This part joins a prosthetic foot's leaf springs to the leg's receiver. Datum: midway between two clamp bolts, on the face where the upper spring bears. That face rises 20° rearwards.

- Upright standard pyramid 30.5 mm ahead: neck 12.7 mm, undercut 15°, shoulder 12.6 mm and top 23.5 mm above datum. Dome radius 25 mm, centre 9.2 mm below datum.
- M8 bolts from below, 17 mm apart, ending 7.5 mm above the face. The spring is 3.3 mm thick, with 12.3 mm holes there.
- Two 2.5 mm m6 dowels, 9.5 mm behind along that face, 16 mm apart.
- Cover seat rising 8° rearwards, 3.8 mm above datum at 24.5 mm ahead; its 2.7 mm pegs stand 3.5 mm behind, 28 mm apart.
- Toe load 1,729 N, 99 mm ahead of the pyramid, cyclic. The spring should stiffen as it bends up.
- Light; any hollow over the spring gets a rubber plug.
- Sea water must drain.
- 3,000 a year.

The toe load puts 1,729 N × 0.099 m = 171 N m on the pyramid's neck. With 12.7³/6 = 341 mm³ that is about 500 MPa if the receiver is slack, so I choose Ti-6Al-4V, which yields at 830 MPa and resists sea water. A forged blank is milled from below, from above, and tilted for the pyramid's faces, with 2 mm fillets at the neck.

The underside is flat at the bolts and curves away at 100 mm radius from 21.5 mm ahead of them. The spring rolls a little way onto this curve and its free length shortens slightly. A pocket, nearly 16 mm deep at its rear, lightens the nose, but starts 8 mm beyond the curve's start, so the spring first bears on full-width metal.

The tail is only about 7 mm thick at the bolts. Two 12 mm collars, 2.8 mm tall, lengthen the threads to about 1.2 diameters and stop short of the spring's lower face, so the clamp still grips the spring. Grooves down the dome and a notch in the tail carry water away.

The model, in build123d:

```python
"""Adapter. In the clamp's frame: origin at the datum, x rearwards up the 20° slope, z along the bolts.

Pyramid, dome and cover seat are drawn upright on the pyramid's axis, with heights from a level 52.2 below the datum.
"""

import math
from build123d import *

ANKLE_X = 174  # the pyramid's axis
SLOPE = 20
CLAMP_X, CLAMP_Z = 204.5, 52.2
CLAMP = Location((CLAMP_X, 0, CLAMP_Z), (0, -SLOPE, 0))
ANKLE = Plane(CLAMP.inverse() * Pos(ANKLE_X, 0, 0))  # upright on the pyramid's axis, seen from the clamp
BOLT_D = 8
BOLT_SPAN = 17
COLLAR_D = 12
COLLAR_H = 2.8
BOLTS = [(0, -BOLT_SPAN / 2), (0, BOLT_SPAN / 2)]
DOWELS = [(9.5, -8), (9.5, 8)]  # they clock both leaves to the pyramid, and stand behind the bolts, where the leaves carry no load
DOWEL_D = 2.5
DOWEL_SEAT = DOWEL_D
DOWEL_SEAT_DEPTH, DOWEL_LEAD_IN = 6.5, 0.3  # the holes run right through adapter and leaves, and cover and clamp plate shut them
TAIL_WIDEST, TAIL_BEND, TAIL_CORNER, TAIL_END = (-17, 22.1), (-2, 20.7), (14.2, 10.6), 15.5
TAIL_CORNER_R = 2
NOTCH_ROOT, NOTCH_R, NOTCH_FLARE = 10.5, 2.1, 14  # the drain between the bolts
LEAF_FLANK = [(-178, 19.8), (-155, 22.8), (-130, 25.2), (-117, 25), (-107, 22.9), (-97, 21.2), (-80, 20.4), (-55, 20.4)]
SPACER_NOSE = -23
TOP_Z, SHOULDER_Z = 75.7, 64.8
NECK_W, NECK_D, NECK_R = 12.7, 17, 2  # across the faces, across the bevelled corners, and the fillet
UNDERCUT = 15
CORNER_UNDERCUT = math.degrees(math.atan(math.tan(math.radians(UNDERCUT)) / math.sqrt(2)))  # the bevels leave the faces' edges parallel
PYRAMID_D, PYRAMID_EDGE_R = 20, 2
CENTRE_HOLE_D, CENTRE_HOLE_DEPTH = 5, 5  # it ends well above the neck
DOME_R, DOME_CENTRE_Z, LEDGE_Z, LEDGE_R = 25, 43, 59.2, 19.7
BAND_R, BAND_TOP_Z, BAND_UNDER_Z, BAND_CHAMFER = 22.5, 56, 52, 5
GROOVE_D, GROOVE_FROM, GROOVE_TO = 3, (11.2, SHOULDER_Z), (BAND_R, 54.8)  # the floor of a run-off groove (radius, z)
NOSE_START = (-31.6, 20.9)
ROCKER_R, ROCKER_START = 100, -21.5
SEAT_X, SEAT_SLOPE = 6, 8  # the cover's seat leaves the band's top so far behind the axis
POCKET_X, POCKET_D, POCKET_REAR, POCKET_DEPTH, POCKET_CORNER_R, POCKET_R = -26.5, 36, -29.5, 16, 4.5, 2
PEGS = [(34, -14), (34, 14)]
PEG_D = 3
PEG_HOLE_DEPTH = 2.5
LEAD_IN = 0.4
FAR = 60  # how far tool bodies reach past the piece


def tail_outline(front, longer=0, inset=0):
    """The clamp's outline, closed in front by the adapter's "nose", the springs' "leaf" or the "spacer"."""
    widest, bend, *leaf = [(x, y - inset) for x, y in (TAIL_WIDEST, TAIL_BEND, *LEAF_FLANK[::-1])]
    corner, end = Vector(TAIL_CORNER) + (longer - inset, -inset), (TAIL_END + longer - inset, 0)
    with BuildSketch() as plan:
        with BuildLine():
            side = TangentArc(widest, bend, tangent=(1, 0))
            TangentArc(bend, corner, tangent=side % 1)
            if front == "leaf":
                flank = Spline(widest, *leaf, tangents=((-1, 0), Vector(leaf[-1]) - leaf[-2]))
            elif front == "nose":
                flank = TangentArc(widest, NOSE_START, tangent=(-1, 0))
            else:
                flank = Line(widest, (SPACER_NOSE, widest[1]))
            mirror(about=Plane.XZ)
            ThreePointArc(corner, end, (corner.X, -corner.Y))
            tip = flank @ 1
            if front == "nose":
                TangentArc(tip, (tip.X, -tip.Y), tangent=flank % 1)
            else:
                Line(tip, (tip.X, -tip.Y))
        make_face()
        fillet(plan.vertices().filter_by_position(Axis.X, corner.X - 0.1, corner.X + 0.1), TAIL_CORNER_R - inset)
    return plan.sketch


def notch_outline():
    """The drain notch in the tail."""
    root = Vector(NOTCH_ROOT, 0) + Vector(0, NOTCH_R).rotate(Axis.Z, NOTCH_FLARE)
    with BuildSketch() as plan:
        with BuildLine():
            mouth = PolarLine(root, TAIL_END, NOTCH_FLARE) @ 1
            mirror(about=Plane.XZ)
            ThreePointArc(root, (NOTCH_ROOT - NOTCH_R, 0), (root.X, -root.Y))
            Line(mouth, (mouth.X, -mouth.Y))
        make_face()
    return plan.sketch


SEAT = Plane(Location((SEAT_X, 0, BAND_TOP_Z), (0, -SEAT_SLOPE, 0)))  # the cover's seat, seen from the pyramid's axis


def seat_z(x):
    return BAND_TOP_Z + (x - SEAT_X) * math.tan(math.radians(SEAT_SLOPE))


def dome_radius(z):
    return math.sqrt(DOME_R**2 - (z - DOME_CENTRE_Z) ** 2)


def neck_outline(neck, undercut):
    """Half the pyramid from the side: an undercut face that runs through the round neck into the shoulder."""
    with BuildSketch(Plane.XZ) as side:
        with BuildLine():
            root = CenterArc((neck / 2 + NECK_R, SHOULDER_Z + NECK_R), NECK_R, 270, -90 - undercut)
            face = PolarLine(root @ 1, TOP_Z + 1 - (root @ 1).Y, 90 - undercut, length_mode=LengthMode.VERTICAL)
            Polyline(face @ 1, (0, TOP_Z + 1), (0, SHOULDER_Z), root @ 0)
        make_face()
    return side.sketch


def pyramid():
    """Four faces and four corner bevels on a round stub."""
    face, bevel = neck_outline(NECK_W, UNDERCUT), neck_outline(NECK_D, CORNER_UNDERCUT)
    with BuildPart() as stub:
        with Locations((0, 0, TOP_Z)):
            Cylinder(PYRAMID_D / 2, TOP_Z - SHOULDER_Z, align=(Align.CENTER, Align.CENTER, Align.MAX))
        fillet(stub.edges().sort_by(Axis.Z)[-1], PYRAMID_EDGE_R)
        with Locations((0, 0, SHOULDER_Z)):
            Cylinder(PYRAMID_D, NECK_R, align=(Align.CENTER, Align.CENTER, Align.MIN))
        for turn, half in ((0, face), (90, face), (45, bevel), (135, bevel)):
            extrude(Rot(0, 0, turn) * (half + half.mirror(Plane.YZ)), FAR, both=True, mode=Mode.INTERSECT)
    return stub.part


def dome_outline():
    """Half a section through shoulder, dome, ledge and band."""
    shoulder, foot = (dome_radius(SHOULDER_Z), SHOULDER_Z), (dome_radius(LEDGE_Z), LEDGE_Z)
    under = BAND_UNDER_Z - BAND_CHAMFER
    with BuildSketch(Plane.XZ) as side:
        with BuildLine():
            RadiusArc(shoulder, foot, DOME_R)
            Polyline(foot, (LEDGE_R, LEDGE_Z), (BAND_R, BAND_TOP_Z), (BAND_R, BAND_UNDER_Z), (BAND_R - BAND_CHAMFER, under), (0, under), (0, SHOULDER_Z), shoulder)
        make_face()
    return side.sketch


def groove_line(side):
    """Two points on the axis of a run-off groove, on the pyramid's axis."""
    a, b = (Vector(0, side * r, z) for r, z in (GROOVE_FROM, GROOVE_TO))
    along = (b - a).normalized()
    lift = Vector(0, -side * along.Z, side * along.Y) * GROOVE_D / 2
    return a + lift - along, b + lift + along * GROOVE_D


def pocket_outline(inset=0):
    """The pocket in the adapter's nose: round in front and straight behind."""
    with BuildSketch() as plan:
        with Locations((POCKET_X, 0)):
            Circle(POCKET_D / 2 - inset)
        split(bisect_by=Plane.YZ.offset(POCKET_REAR - inset), keep=Keep.BOTTOM)
        fillet(plan.vertices().group_by(Axis.X)[-1], POCKET_CORNER_R - inset)
    return plan.sketch


def pocket_room(inset, under_z):
    with BuildPart() as room:
        extrude(Pos(0, 0, under_z) * pocket_outline(inset), POCKET_DEPTH - under_z, dir=(0, 0, 1))
        fillet(room.edges().group_by(Axis.Z)[-1], POCKET_R)
    return room.part


with BuildPart() as adapter:
    with BuildSketch():
        add(tail_outline("nose"))
        add(notch_outline(), mode=Mode.SUBTRACT)
    extrude(amount=FAR / 2, dir=(0, 0, 1))
    split(bisect_by=Plane(ANKLE.location * SEAT.location), keep=Keep.BOTTOM)
    revolve(ANKLE * dome_outline(), Axis(ANKLE.origin, ANKLE.z_dir))
    add(ANKLE * pyramid())
    with BuildSketch(Plane.XZ):
        with BuildLine():
            rocker = CenterArc((ROCKER_START, ROCKER_R), ROCKER_R, 270, -SLOPE)
            Polyline(rocker @ 1, ((rocker @ 1).X, -1), (FAR, -1), (FAR, 0), rocker @ 0)
        make_face()
    extrude(amount=FAR, both=True, mode=Mode.SUBTRACT)
    add(pocket_room(0, 0), mode=Mode.SUBTRACT)
    with Locations(BOLTS):
        Cylinder(COLLAR_D / 2, COLLAR_H, align=(Align.CENTER, Align.CENTER, Align.MAX))
    chamfer(adapter.edges().group_by(Axis.Z)[0], LEAD_IN)
    with Locations(Plane.XY.rotated((180, 0, 0)).offset(COLLAR_H)), Locations(BOLTS):
        CounterSinkHole(BOLT_D / 2, BOLT_D / 2 + LEAD_IN, depth=FAR / 4, counter_sink_angle=90)
    with Locations(Plane.XY.rotated((180, 0, 0))), Locations(DOWELS):
        CounterSinkHole(DOWEL_SEAT / 2, DOWEL_SEAT / 2 + DOWEL_LEAD_IN, depth=DOWEL_SEAT_DEPTH, counter_sink_angle=90)
    with Locations(ANKLE), Locations((0, 0, TOP_Z)):
        CounterSinkHole(CENTRE_HOLE_D / 2, CENTRE_HOLE_D / 2 + LEAD_IN, depth=CENTRE_HOLE_DEPTH, counter_sink_angle=90)
    with Locations(ANKLE), Locations([(x, y, seat_z(x)) for x, y in PEGS]):
        Cylinder(PEG_D / 2, 2 * PEG_HOLE_DEPTH, mode=Mode.SUBTRACT)
    for side in (1, -1):
        start, end = map(ANKLE.from_local_coords, groove_line(side))
        with Locations(Plane((start + end) / 2, z_dir=end - start)):
            Cylinder(GROOVE_D / 2, (end - start).length, mode=Mode.SUBTRACT)

result = adapter.part
```
